A cylinder lock is dropped into a plastic bezel from the front. Something behind must keep it from being pulled out with the key and from turning in its seat.

Datum: the lock's axis, x towards the right. The barrel is 10 mm in diameter, with two opposite grooves 1.6 mm wide. Their floors are flat, parallel to x and 8.5 mm apart. A screw boss for a 2.9 mm thread-forming screw stands at x -18.7 mm, its end level with the grooves' front edge. A wall runs parallel to x, 7.1 mm from the axis.

The part has to go on from the boss side, after the lock is in place. Turning the key moves a 5 N load at 3.5 mm radius, about 18 N mm. Indoor air. 30,000 a year.

A flat fork does both jobs: its prongs fill the grooves, so the barrel can neither slide nor turn, and one screw keeps it there.

It is blanked and pierced from 1.5 mm spring steel, which leaves 0.1 mm in the 1.6 mm groove, then tumbled to take off the burr. The prongs stand 8.7 mm apart, 0.1 mm clear of each groove floor, and overlap the 10 mm barrel by 0.65 mm a side.

The clip is 13.6 mm wide, just inside the wall, which gives prongs of about 2.4 mm. They end level with the barrel's far side. The fork's root is cut off at the corners and passes 0.3 mm behind the barrel.

The screw hole is 3.2 mm, more than twice the thickness, so it pierces easily. Corners are rounded to 0.8 mm.

CAD program (FreeCAD, mm):

```python
"""Lock clip. A fork in the grooves of the lock's barrel keeps it from turning and from being pulled out."""

import FreeCAD as App
import Part
from FreeCAD import Vector

COLUMN = 5.6
PLAY, SLIP = 0.3, 0.05  # in moulded running fits, and between metal faces
CLEAR_D = 3.2
CLIP_BOSS_X = (23 + 2 / 3) * COLUMN
LOCK_X = 27 * COLUMN
BARREL_D = 10
GROOVE_AF = 8.5
CLIP_T, CLIP_W, CLIP_TAIL, FORK_ROOT = 1.5, 13.6, 4.5, 3
STRIP_R = 0.8
CLIP_HOLE_X, FORK_Y = CLIP_BOSS_X - LOCK_X, GROOVE_AF / 2 + 2 * SLIP
FORK_END = BARREL_D / 2 + PLAY
CLIP_SIDE = [(CLIP_HOLE_X - CLIP_TAIL, CLIP_W / 2), (BARREL_D / 2, CLIP_W / 2), (BARREL_D / 2, FORK_Y),
             (-FORK_ROOT, FORK_Y), (-FORK_END, FORK_Y + FORK_ROOT - FORK_END)]
CLIP_CORNERS = [(x, -y) for x, y in CLIP_SIDE] + CLIP_SIDE[::-1]

outline = Part.makePolygon([Vector(x, y, 0) for x, y in CLIP_CORNERS + CLIP_CORNERS[:1]])
clip = Part.Face(outline).extrude(Vector(0, 0, CLIP_T))
upright = [e for e in clip.Edges if abs(e.Vertexes[0].Z - e.Vertexes[-1].Z) > CLIP_T / 2]
clip = clip.makeFillet(STRIP_R, upright)
clip = clip.cut(Part.makeCylinder(CLEAR_D / 2, CLIP_T + 2, Vector(CLIP_HOLE_X, 0, -1)))

result = clip
Part.show(result)
```
